An acetal belt pulley on an underwater crawler needs a metal hub between it and its shaft. The pulley is 70 mm wide; call its inner face 0. It has a 28 mm bore, a recess 64.5 mm across and 6 mm deep in its outer face, and six M5 threads on a 48 mm circle in that recess.

The shaft is 16 mm, ends at 86 with an M8 thread in its end, and has a 5 mm key, standing 2 mm proud, from 10 to 60. A sleeve on the shaft ends at 0 and is the hub's stop. The hub also runs in a fixed acetal bearing, 28 mm bore, open from 75 and closed at 96, wetted by the sea. Peak torque is 30 N m at 33 rpm, and the belt pulls with up to 1.2 kN at 35; the shaft's inner bearings are centred at -33. Plan for 40 a year in seawater.

A key would bruise acetal, so the hub takes it in 316 and passes the torque on through a wide flange. At 30 N m the key bears 3.75 kN on about 45 x 2 mm, 42 MPa.

The flange is 64 mm across and 6 mm thick, and fills the pulley's recess. Six countersunk M5 screws on 48 mm share the torque at about 210 N each, and their heads lie flush.

Beyond the flange the hub runs on as the outer journal, 27.8 mm in the 28 mm bearing. The journal carries 1.2 × 68 / 114 = 0.72 kN on 12 mm of length, 2.1 MPa, which is light for wet acetal at this speed.

The hub is 87 mm long, 1 mm past the shaft's end, so an M8 screw and washer clamp it against the sleeve. It is turned from bar, with bore and pulley seat finished in one chucking. The keyway is broached right through, and leaves 3.7 mm of wall.

CAD program (CadQuery, mm):

```python
"""Pulley hub. Takes the key, drives the pulley by its flange, and ends in the journal of the outer bearing.
z runs outward, and the pulley's inner face, the brief's 0, is at z = 25."""

import cadquery as cq

LEAD = 0.5                      # lead-in chamfer
SLIP = 0.05                     # play of a spigot or shaft in its bore
SUNK = 0.2                      # countersunk heads lie this far under the face
CLEAR = {3: 3.4, 4: 4.5, 5: 5.5, 6: 6.6, 8: 9}
SLEEVE = (16, 20, 20)                           # ceramic-coated track for two lip seals
SIDE_X = 315
BELT_X = 375
BELT_W = 70
SHAFT_D = 16
SLEEVE_Z = 5
SHAFT_END_Z = 111
KEY_W = 5
KEY_DEPTH = 3
PULLEY_Z = BELT_X - BELT_W / 2 - SIDE_X
PULLEY_HUB_D, PULLEY_FLANGE_D, PULLEY_FLANGE, PULLEY_PCD, JOURNAL_PLAY = 28, 64, 6, 48, 0.2


def sunk(m):
    """Clearance and countersink diameters for an ISO 10642 screw."""
    return CLEAR[m], round(2.24 * m + 2 * SUNK, 2)


KEYWAY_TO = SHAFT_D / 2 - KEY_DEPTH + KEY_W + 0.3
PULLEY_END_Z = PULLEY_Z + BELT_W
HUB_END_Z = SHAFT_END_Z + 1

bore, seat, journal = SHAFT_D / 2, (PULLEY_HUB_D - SLIP) / 2, (PULLEY_HUB_D - JOURNAL_PLAY) / 2
start, back = SLEEVE_Z + SLEEVE[2], PULLEY_END_Z - PULLEY_FLANGE
flange = PULLEY_FLANGE_D / 2

# The half section (r, z), with its chamfers
section = [
    (bore + LEAD, start), (seat - 1, start), (seat, start + 1),
    (seat, back),
    (flange - LEAD, back), (flange, back + LEAD),
    (flange, PULLEY_END_Z - LEAD), (flange - LEAD, PULLEY_END_Z),
    (journal, PULLEY_END_Z),
    (journal, HUB_END_Z - 1), (journal - 1, HUB_END_Z),
    (bore + LEAD, HUB_END_Z), (bore, HUB_END_Z - LEAD),
    (bore, start + LEAD),
]
piece = cq.Workplane("XZ").polyline(section).close().revolve(360, (0, 0, 0), (0, 1, 0))

keyway = (
    cq.Workplane("XY", origin=(0, 0, start))
    .box(KEYWAY_TO, KEY_W, HUB_END_Z - start, centered=(False, True, False))
)
piece = piece.cut(keyway)

hole_d, sink_d = sunk(5)
result = (
    piece.copyWorkplane(cq.Workplane("XY", origin=(0, 0, PULLEY_END_Z)))
    .polarArray(PULLEY_PCD / 2, 0, 360, 6)
    .cskHole(hole_d, sink_d, 90)
)
```
